The last gear of a model-car servo drives the output shaft and carries the pin that limits its travel. Heights are in mm from the lower end of the driving pinion.

- Pinion: 11 teeth, module 0.5, 20°, shifted +0.4, tip 6.9, toothed from 0 to 3.4, at 10.6 centres. The ratio is 31:11, with 0.02 backlash.
- Shaft: seat 5.6 round with two flats 4.8 apart. A 6.5 collar above the gear has its face at 3.0. The shaft enters from above.
- Stop pin: grooved, 2 × 6, parallel to the shaft at a radius of 5.3, in line with the flats. It must reach down to −3.0.
- Room: 16.9 across; the stop blocks end at −0.3.
- Load: 0.8 N m at stall, through the teeth or through the stop pin, in both directions.
- It runs in grease.

At stall the teeth carry 800 / 7.82 = 102 N, and with 0.02 mm of backlash they must also be accurate. I hob them from a turned disc of 16MnCr5 and case-harden it. The 31 teeth are shifted inward to suit the pinion and the centres, which gives a tip of 16.3 mm inside the 16.9 mm room. The face is 3.0 mm, the full height under the collar.

The hole is broached with two flats, 0.015 mm tighter than the shaft's across them and 0.03 mm tighter on the round. The flats carry the torque, and the press takes out the play. A countersink on the upper face leads the shaft in.

The stop pin sits in a 2 mm drilled hole with its own small countersink. About 0.7 mm of steel remains between that hole and the tooth roots. The pin is gripped over at most 2.85 mm, below the countersink, and hangs 3 mm below the gear.

The part in CadQuery (millimetres):

```python
"""Output gear."""

from math import acos, cos, pi, radians, sin, tan
import cadquery as cq

PRESSURE_ANGLE = 20


class Gear:
    def __init__(self, module, teeth, shift, tip, thinned):
        self.module = module
        self.teeth = teeth
        self.shift = shift
        self.tip = tip
        self.thinned = thinned


def involute(angle):
    return tan(angle) - angle


def stage(module, teeth, tips, centres, shift, backlash):
    """A pinion with full teeth, and its wheel: shifted to suit the centres, and thinned by the whole backlash."""
    pressure = radians(PRESSURE_ANGLE)
    working = acos(module * sum(teeth) / 2 * cos(pressure) / centres)
    both = sum(teeth) * (involute(working) - involute(pressure)) / (2 * tan(pressure))
    return Gear(module, teeth[0], shift, tips[0], 0.0), Gear(module, teeth[1], both - shift, tips[1], backlash)


def root_d(gear):
    return gear.module * (gear.teeth - 2.5 + 2 * gear.shift)


OUTPUT_CENTRES = 10.6
OUTPUT_WHEEL = stage(0.5, (11, 31), (6.9, 16.3), OUTPUT_CENTRES, 0.4, 0.02)[1]
LEAD_IN = 0.3
OUTPUT_FACE = 3.0
WHEEL_SEAT_D = 5.6
WHEEL_FLATS = 4.8
WHEEL_FIT = 0.03
STOP_R = 5.3
STOP_D = 2.0


def toothed(gear):
    """Involute teeth, the first on +x."""
    pressure, pitch_r = radians(PRESSURE_ANGLE), gear.module * gear.teeth / 2
    base_r, root_r, tip_r = pitch_r * cos(pressure), root_d(gear) / 2, gear.tip / 2
    thickness = gear.module * (pi / 2 + 2 * gear.shift * tan(pressure)) - gear.thinned

    def flank(r, side, tooth=0):
        roll = acos(min(base_r / r, 1))
        turn = 2 * pi * tooth / gear.teeth + side * (thickness / (2 * pitch_r) + involute(pressure) - involute(roll))
        return r * cos(turn), r * sin(turn)

    fillet_r = root_r + gear.module / 4  # the root is rounded below the mate's tip
    start_r = base_r if base_r - fillet_r > 0.04 else fillet_r
    radii = [start_r + (tip_r - start_r) * k / 4 for k in range(5)]

    outline = cq.Workplane("XY").moveTo(*flank(fillet_r, -1))
    for tooth in range(gear.teeth):
        if start_r > fillet_r:
            outline = outline.lineTo(*flank(start_r, -1, tooth))
        outline = (
            outline.spline([flank(r, -1, tooth) for r in radii[1:]], includeCurrent=True)
            .threePointArc(flank(tip_r, 0, tooth), flank(tip_r, 1, tooth))
            .spline([flank(r, 1, tooth) for r in reversed(radii[:-1])], includeCurrent=True)
        )
        if start_r > fillet_r:
            outline = outline.lineTo(*flank(fillet_r, 1, tooth))
        outline = outline.threePointArc(flank(root_r, 0, tooth + 0.5), flank(fillet_r, -1, tooth + 1))
    return outline.close()


def flatted(d, flats):
    """A round section with two flats along x."""
    return cq.Sketch().circle(d / 2).rect(2 * d, flats, mode="i").clean()


def countersink(d, z, angle):
    """A hole's lead-in, from a face at height z downward."""
    return (
        cq.Workplane("XZ")
        .polyline([(0, z), (d / 2, z), (0, z - d / 2 / tan(radians(angle / 2)))])
        .close()
        .revolve(360, (0, 0, 0), (0, 1, 0))
    )


def wheel_hole():
    return flatted(WHEEL_SEAT_D - WHEEL_FIT, WHEEL_FLATS - WHEEL_FIT / 2)


result = (
    toothed(OUTPUT_WHEEL)
    .extrude(OUTPUT_FACE)
    .cut(cq.Workplane("XY").placeSketch(wheel_hole()).extrude(OUTPUT_FACE))
    .cut(countersink(WHEEL_SEAT_D + LEAD_IN, OUTPUT_FACE, 90))
    .faces(">Z")
    .workplane(origin=(STOP_R, 0, OUTPUT_FACE))
    .cskHole(STOP_D, STOP_D + LEAD_IN, 90)
)
```
